Lower half of a robot vacuum's pull-out dust bin, which also carries the fan. Datum: robot centre, y forward, x right as seen from below with the nose ahead (left and right are meant so throughout), heights above the flat underside.

- Bay flanks: x ±99.3 at y −52, ±101.3 at −95, ±121.3 at −123.5. The rear follows radius 163; the underside rises at 22° beyond radius 139.
- Cover from height 38, screws at (±91.5, −68), (±103, −114), (±38, −149).
- Front door: 2.8 mm journals at y −55.5, height 3, x ±51 to ±63.5. Seal thrust: 6 N forward. Inlet: x −78 to 36, above height 11.
- Blower: 60 mm, at (60, −98), on a rubber ring; ears at (83.7, −73) and (35, −74.3), height 14. Its outlet, 43 by 20, faces the rear right wall at height 23.
- Fan connector: 4.1 by 15, through the front wall (y −53) at x 90.2, height 23 to 38, with flanges 6 wide before and behind the wall.
- Release button: 33.4 wide, rear centre, moving 4 mm vertically. A coil spring, 5.5 mm outside, lifts it from a seat at (0, −152), height 22.
- Mop stud: 3.5 mm shank at (0, −152), in a recess 57 wide, 10 deep.
- Dirt: 0.2 kg.

I mould the tub in ABS, which is tough enough to be knocked out against a waste bin. Walls are 2 mm, with 1 mm coves in the rooms' corners, where dust would cling.

A curved partition splits it: dust on the left and in the middle, fan on the right. The fan's room has two screw bosses, a ring under the rubber, and a flat on the inside of the curved wall, so a plain foam frame can seal the outlet. Three slots of 31 by 4.4 mm let the air out.

Each door knuckle is a clip with a 3.0 mm bore and a 2.5 mm throat, so the journal snaps in. The throat opens upward, across the seal's 6 N, which therefore can't push the door out.

The button slides in a pocket of its own, walled off from the dust. The stud's hole is 3.45 mm, a press fit. A rebate along the seam takes the cover's tongue.

The part in build123d (millimetres):

```python
"""Bin tub, drawn with the robot on its back: z = 0 is the robot's lid and z = 66 the flat underside, so a height in the brief is 66 - z. x and y are as in the brief."""

from functools import cache
from math import atan2, cos, degrees, hypot, radians, sin, tan
from build123d import *

CUT = Mode.SUBTRACT
KEEP = Mode.INTERSECT
ASIDE = Mode.PRIVATE
SIDES = (1, -1)  # toward +x and toward -x


def polar(r, angle, about=(0, 0)):
    return about[0] + r * cos(radians(angle)), about[1] + r * sin(radians(angle))


def bearing(a, b):
    return degrees(atan2(b[1] - a[1], b[0] - a[0]))


def both(*points):
    return [(side * x, y) for x, y in points for side in SIDES]


WALL, PLATE, THIN = 2.5, 2, 1.8
DRAFT, LEAST_DRAFT, SHUT_OFF = 1, 0.6, 3  # the last where cavity and core shut on each other
COVE_R, ROOT_R = 1, 0.5  # in the corners between walls, and at the roots of ribs and bosses
PLAY = 0.2
PILOT = 1.75
BOSS_D = 5
BODY_R = 163
FLAT_R = 139
BELLY_Z = 66
CHAMFER_ANGLE, RAMP_ANGLE, RAMP_Y, RAMP_R = 22, 10, -50, 153
BIN_Y = -53
BIN_SEAM_Z = 28
BIN_SIDE = [(99, BIN_Y), (101, -95), (121, -123.5)]
BIN_DOOR_X = 84.5
BIN_FRONT_Y = -57.5
HINGE = (-55.5, 63)
KNUCKLE_X = (51, 63.5)
JOURNAL_D, KNUCKLE_THROAT = 2.8, 2.5
DIMPLE_AT, DIMPLE_D, SHOULDER_POCKET = (5, -103), 5, (86, 96, -57.3, -54.6)
BIN_MOUTH_X, BIN_MOUTH_Z = (-78, 36), (20, 55)
RECESS_X, RECESS_Y, RECESS_Z, STUD_AT = 28.5, -141, 56, (0, -152)
RELEASE_X = 17
RELEASE_Z = (14, 32)
RELEASE_WINDOW_X = 17.7  # at the seam, where it is widest
BIN_SCREWS = both((91.5, -68), (103, -114), (38, -149))
PARTITION = [(42, -55), (42, -62, 6), (18, -80, 20), (18, -165)]
FAN_AT, FAN_D, FAN_Z, FAN_ANGLE, FAN_EARS = (60, -98), 60, (32, 56), -58.5, [polar(34.5, 105), polar(34.5, 195)]
FAN_OUTLET = (40, 20)
FAN_LAND_R = BODY_R - 3.9
CONTACT_X = 90.2
CONTACT_SIZE = (4.4, 15)
CONTACT_SEAT = (6.4, 16)


def outline(points):
    """A polygon; a third number rounds that corner."""
    with BuildSketch() as sketch:
        turning = sum(a[0] * b[1] - a[1] * b[0] for a, b in zip(points, [*points[1:], points[0]]))
        Polygon(*[p[:2] for p in (points if turning > 0 else points[::-1])], align=None)
        for x, y, r in (p for p in points if len(p) > 2):
            fillet(sketch.vertices().sort_by_distance((x, y, 0))[0], r)
    return sketch.sketch


def rect(x0, x1, y0, y1, r=0):
    return outline([(x, y, r) if r else (x, y) for x, y in ((x0, y0), (x1, y0), (x1, y1), (x0, y1))])


def oblong(w, h, r=0, at=(0, 0), angle=0):
    return Pos(*at) * Rot(Z=angle) * rect(-w / 2, w / 2, -h / 2, h / 2, r)


def discs(d, *places):
    with BuildSketch() as sketch:
        with Locations(*(places or [(0, 0)])):
            Circle(d / 2)
    return sketch.sketch


def grown(profile, by):
    with BuildSketch() as sketch:
        add(profile)
        offset(amount=by, kind=Kind.INTERSECTION)
    return sketch.sketch


def drafted(profile, z0, z1, draft=DRAFT, on=Plane.XY):
    """The profile has its size at z0 and narrows toward z1."""
    solids = []
    for face in profile.faces():
        face = face if face.normal_at().Z > 0 else -face
        solid = extrude(face, abs(z1 - z0), mode=ASIDE).solid()
        if draft:
            solid = solid.draft([f for f in solid.faces() if abs(f.normal_at().Z) < 0.5], Plane.XY, draft)
        solids.append((solid if z1 > z0 else solid.mirror(Plane.XY)).moved(on.offset(z0).location))
    return solids[0] if len(solids) == 1 else Part(solids)


def pad(profile, z0, z1, draft=DRAFT, on=Plane.XY):
    add(drafted(profile, z0, z1, draft, on))


def pocket(profile, z0, z1, draft=DRAFT, on=Plane.XY):
    add(drafted(profile, z0, z1, draft, on), mode=CUT)


def bore(d, places, z0, z1, on=Plane.XY):
    pocket(discs(d, *places), z0, z1, 0, on)


def ring(outer, inner, z0, z1, draft=DRAFT):
    """A wall between two profiles, with its root at z0; the inner one has its size at z1."""
    return drafted(outer, z0, z1, draft) - drafted(inner, z1, z0, draft)


def turned(points, at=(0, 0)):
    """A solid of revolution from (radius, z) points."""
    return revolve((Plane.XZ * outline(points)).faces(), Axis.Z, mode=ASIDE).moved(Pos(*at))


def corners(shape, inside=True, where=lambda middle: True):
    """The edges at which a shape turns by over 30 degrees, inward or outward, and whose middle lies where asked."""
    seen, sharp = {}, []
    for face in shape.faces():
        for edge in face.edges():
            middle = edge @ 0.5
            normal = face.normal_at(middle)
            if edge in seen and normal.cross(edge % 0.5).dot(seen[edge]) * (1 if inside else -1) > 0.5 and where(middle):
                sharp.append(edge)
            seen[edge] = normal
    return sharp


def cove(part, radius, where=lambda middle: True):
    """Rounds the inside corners of the part as far as it is built."""
    fillet(corners(part.part, True, where), radius)


def eased(room, radius, where=lambda middle: True):
    """A room with its edges rounded, so that the walls round it meet in coves."""
    return room.solid().fillet(radius, corners(room, False, where))


def level(*heights):
    return lambda middle: any(abs(middle.Z - z) < 0.01 for z in heights)


def near(reach, *places):
    return lambda middle: any(hypot(middle.X - x, middle.Y - y) < reach for x, y in places)


def pair(shape):
    return [shape, shape.mirror(Plane.YZ)]


ALONG_X = Plane.YZ  # sketches in y and z
ALONG_MINUS_Y = Plane.XZ  # sketches in x and z; its heights are -y


@cache
def belly(inset=0):
    """All that lies within the underside: a flat, a chamfer round it, and a ramp under the nose."""
    top, far = BELLY_Z - inset, 240
    with BuildPart() as part:
        add(turned([(0, -5), (180, -5), (180, top - (180 - FLAT_R) * tan(radians(CHAMFER_ANGLE))), (FLAT_R, top), (0, top)]), rotation=(0, 0, 90))
        slope = tan(radians(RAMP_ANGLE))
        ramp = turned([(0, -9), (far, -9), (far, top - (far - RAMP_R) * slope), (RAMP_R - 20, top + 20 * slope), (0, top + 20 * slope)])
        add(ramp.moved(Pos(0, RAMP_Y) * Rot(Z=-90)), mode=KEEP)
    return part.part


def bin_plan(gap=0):
    """The bin's front and flanks, drawn on past the rim."""
    right = [(x + gap, y + (gap + 0.6 if gap and k == 0 else 0)) for k, (x, y) in enumerate(BIN_SIDE)] + [(BIN_SIDE[-1][0] + gap, -175)]
    return outline(right + [(-x, y) for x, y in right[::-1]])


TOP = BELLY_Z + 3  # features that grow from the floor start here and are trimmed to the underside


def bin_section(inset):
    with BuildSketch() as plan:
        Circle(BODY_R - inset)
        add(grown(bin_plan(), -inset) if inset else bin_plan(), mode=KEEP)
        add(rect(-BIN_DOOR_X - inset, BIN_DOOR_X + inset, BIN_FRONT_Y - inset, 0, COVE_R + inset), mode=CUT)
    return plan.sketch


def bin_form(inset, z1):
    """The bin's outside from its seam to z1, or the room within it."""
    return drafted(bin_section(inset), BIN_SEAM_Z, z1, LEAST_DRAFT)


def room_plans():
    """Dust room, fan room and the release button's pocket."""
    half, x, y = THIN / 2, RELEASE_X + 2, -146.7
    dust = [(p[0] - half, *p[1:]) for p in PARTITION[:-1]] + [(PARTITION[-1][0] - half, y + THIN), (-x - THIN, y + THIN), (-x - THIN, -170), (-130, -170), (-130, -50), (PARTITION[0][0] - half, -50)]
    fan = [(p[0] + half * 1.3, p[1] - 0.8 * (k > 0), *p[2:]) for k, p in enumerate(PARTITION[:-1])] + [(PARTITION[-1][0] + half * 1.3, y + 6), (x + THIN, y + 4), (x + THIN, -170), (130, -170), (130, -50), (PARTITION[0][0] + half * 1.3, -50)]
    return outline(dust[1:]), outline(fan[1:]), rect(-x, x, -170, y)


def bin_rooms(z1):
    inside = bin_form(PLATE, z1)
    return [inside & drafted(plan, BIN_SEAM_Z, z1, LEAST_DRAFT) for plan in room_plans()]


def bin_lap(gap=0):
    """A tongue on the cover's seam, along the wall and the partition, and its rebate in the tub."""
    dust, reach = room_plans()[0], COVE_R if gap else -0.1  # the rebate takes the coves off, and the tongue stands back from them
    with BuildSketch() as sketch:
        add(bin_section(PLATE / 2 + 0.05 - gap) - bin_section(PLATE + reach))
        add((grown(dust, 0.9 + gap) - grown(dust, -reach)) & bin_section(PLATE - 0.3))
        add([rect(BIN_MOUTH_X[0] + 2 * gap, BIN_MOUTH_X[1] - 2 * gap, BIN_FRONT_Y - 3, BIN_FRONT_Y + 1), rect(-RELEASE_X - 2, RELEASE_X + 2, -170, -156),
             oblong(CONTACT_SIZE[0] + 3 - 2 * gap, 7, 0, (CONTACT_X, BIN_Y - 1))], mode=CUT)
    return sketch.sketch


def bin_notches(mouth_z, release_z):
    """The mouth and the release button's window, from the seam into tub or cover. Their edges lean for the shut-off"""
    return [drafted(rect(*BIN_MOUTH_X, BIN_FRONT_Y - 5, BIN_FRONT_Y + 2), BIN_SEAM_Z, mouth_z, SHUT_OFF),
            drafted(rect(-RELEASE_WINDOW_X, RELEASE_WINDOW_X, -BODY_R - 1, -156), BIN_SEAM_Z, release_z, SHUT_OFF)]


def wedge(x0, x1, z):
    """Between two flanks that lean for a shut-off: x0 to x1 wide at the height z, and wider toward the bin's seam."""
    spread = (z - BIN_SEAM_Z) * tan(radians(SHUT_OFF))
    return drafted(rect(x0 - spread, x1 + spread, -75, -40), BIN_SEAM_Z, TOP, SHUT_OFF)


def knuckle_wedges():
    return pair(wedge(*KNUCKLE_X, HINGE[1]))


def contact_wedge():
    return wedge(CONTACT_X - CONTACT_SEAT[0] / 2, CONTACT_X + CONTACT_SEAT[0] / 2, BIN_SEAM_Z + CONTACT_SEAT[1])


def strake(wall_y, z0, z1):
    """A layer on the tub's front that is drafted for the core, where this reaches up outside the wall"""
    lean = tan(radians(LEAST_DRAFT))
    y = wall_y - (z0 - BIN_SEAM_Z) * lean
    return drafted(outline([(y - 1, z0), (y, z0), (y + (z1 - z0) * lean, z1), (y - 1, z1)]), -BODY_R, BODY_R, 0, ALONG_X)


def hinge_relief(inset):
    """The bevel behind the door's hinge."""
    y, z = BIN_FRONT_Y, HINGE[1] - 3
    bevel = outline([(y + 2, z - 1.4 * inset - 2), (y - 9, z + 9 - 1.4 * inset), (y + 2, z + 9)])
    return drafted(bevel, -BIN_DOOR_X - inset, BIN_DOOR_X + inset, 0, ALONG_X)


def recess(inset, floor_z=RECESS_Z):
    return drafted(rect(-RECESS_X - inset, RECESS_X + inset, -175, RECESS_Y + inset, 4 + inset), TOP, floor_z - inset, 4)


def tub_rooms():
    """The rooms under the belly and under the recess, with coves. The button's flanges slide in the two inner upright corners of its pocket."""
    off_seam = lambda p: p.Z > BIN_SEAM_Z + 1
    *shallow, button = bin_rooms(RECESS_Z - PLATE)
    deep = [eased(room & belly(PLATE), COVE_R, off_seam) - recess(PLATE, BIN_SEAM_Z) - hinge_relief(PLATE) for room in bin_rooms(TOP)[:2]]
    return [a + eased(b, COVE_R, off_seam) for a, b in zip(deep, shallow)] + [eased(button, ROOT_R, lambda p: off_seam(p) and (p.Y < STUD_AT[1] or p.Z > RECESS_Z - WALL))]


def fan_land(half_width):
    """A flat in the bin's wall for the fan's seal."""
    return drafted(Rot(Z=FAN_ANGLE) * rect(FAN_LAND_R, 2 * BODY_R, -half_width, half_width), TOP, FAN_Z[0] - 1.5, LEAST_DRAFT)


FAN_SCREWS = [polar(hypot(*e), bearing((0, 0), e) + FAN_ANGLE, FAN_AT) for e in FAN_EARS]
FAN_EAR_Z, RELEASE_SEAT_Z, LAP_H = 52, 44, 1.2
EXHAUST = polar(FAN_LAND_R, FAN_ANGLE)[0], sum(FAN_Z) / 2 - 1
EXHAUST_SLOT, EXHAUST_PITCH = (31, 4.4), 5.6


@cache
def make_bin_tub():
    seam = BIN_SEAM_Z
    with BuildPart() as part:
        add(bin_form(0, TOP))
        add(tub_rooms(), mode=CUT)
        cove(part, ROOT_R, lambda p: abs(p.X) < BIN_DOOR_X - 5 and p.Y > BIN_FRONT_Y - 9 and p.Z > HINGE[1] - 5 and abs(p.X - PARTITION[0][0]) > 5)  # along the hinge's bevel
        pad(discs(BOSS_D, *BIN_SCREWS), TOP, seam, LEAST_DRAFT)
        pad(discs(BOSS_D, *FAN_SCREWS), TOP, FAN_EAR_Z)
        add(ring(discs(44, FAN_AT), discs(40.6, FAN_AT), TOP, FAN_Z[1] + 1.7))  # under the fan's rubber pad
        cove(part, ROOT_R, lambda p: near(BOSS_D / 2, *BIN_SCREWS, *FAN_SCREWS)(p) or near(FAN_D / 2 - 5, FAN_AT)(p))
        add(fan_land(FAN_OUTLET[0] / 2 + 4) & bin_form(PLATE / 2, TOP))
        pad(discs(15.5, STUD_AT), RECESS_Z - 1, RECESS_Z - 6)
        pad(discs(7, STUD_AT), RECESS_Z - 5, RELEASE_SEAT_Z)
        pad(discs(3.6, STUD_AT), RELEASE_SEAT_Z, RELEASE_SEAT_Z - 3)
        cove(part, ROOT_R, lambda p: near(4, STUD_AT)(p) and level(RECESS_Z - 6)(p))
        add(belly(), mode=KEEP)
        add([eased(recess(0), COVE_R, level(RECESS_Z)), hinge_relief(0)], mode=CUT)
        knuckle = outline([(BIN_FRONT_Y - 7, BELLY_Z - 0.2), (HINGE[0] + 2.6, BELLY_Z - 0.2, 2), (HINGE[0] + 2.6, HINGE[1] - 2.4, 0.6), (BIN_FRONT_Y - 1, HINGE[1] - 2.4)])
        add([drafted(knuckle, -BODY_R, BODY_R, 0, ALONG_X) & flanks for flanks in knuckle_wedges()])
        add(pair(drafted(rect(KNUCKLE_X[0] + 1.3, KNUCKLE_X[1] - 1.3, -63.3, -59.5), TOP, 64.3)), mode=CUT)
        add([strake(BIN_FRONT_Y, z0, HINGE[1] - 2) & flanks for z0, flanks in zip((seam, BIN_MOUTH_Z[1]), knuckle_wedges())])  # under each knuckle
        add(strake(BIN_Y, seam, seam + CONTACT_SEAT[1]) & contact_wedge())  # behind the connector's flange
        pad(oblong(7, 1.3, 0, (-CONTACT_X, BIN_Y - 0.5)), seam, seam + 3)  # land at which the gate is trimmed
        y, z, u = *HINGE, KNUCKLE_THROAT / 2  # each knuckle is a clip that opens toward the lid, across the seal's thrust
        clip = discs(JOURNAL_D + PLAY, HINGE) + outline([(y - u, z), (y - u, z - 1.5), (y - u - 0.3, z - 2.5), (y + u + 0.3, z - 2.5), (y + u, z - 1.5), (y + u, z)])
        pocket(clip, -KNUCKLE_X[1] - 1, KNUCKLE_X[1] + 1, 0, ALONG_X)
        pocket(discs(DIMPLE_D, DIMPLE_AT), BELLY_Z, BELLY_Z - 0.5, 45)
        pocket(rect(*SHOULDER_POCKET), BELLY_Z, BELLY_Z - 0.8)
        pocket(discs(11.5, STUD_AT), RECESS_Z, RECESS_Z - 4)
        pocket(discs(13, STUD_AT), RECESS_Z, RECESS_Z - 1, 45)
        bore(3.45, [STUD_AT], RECESS_Z, RELEASE_SEAT_Z + 1.8)
        add(bin_notches(BIN_MOUTH_Z[1], RELEASE_Z[1]), mode=CUT)
        pocket(oblong(CONTACT_SIZE[0], 7, 0, (CONTACT_X, BIN_Y - 1)), seam, seam + CONTACT_SIZE[1], LEAST_DRAFT)
        pocket(Sketch([oblong(*EXHAUST_SLOT, 1, (EXHAUST[0], EXHAUST[1] + k * EXHAUST_PITCH)) for k in (-1, 0, 1)]), 150, 124, LEAST_DRAFT, ALONG_MINUS_Y)  # exhaust
        pocket(bin_lap(0.08), seam, seam + LAP_H + 0.15, 0)
        bore(PILOT, BIN_SCREWS, seam, seam + 17)
        bore(PILOT, FAN_SCREWS, FAN_EAR_Z, 62)
    return part.part


result = make_bin_tub()
```
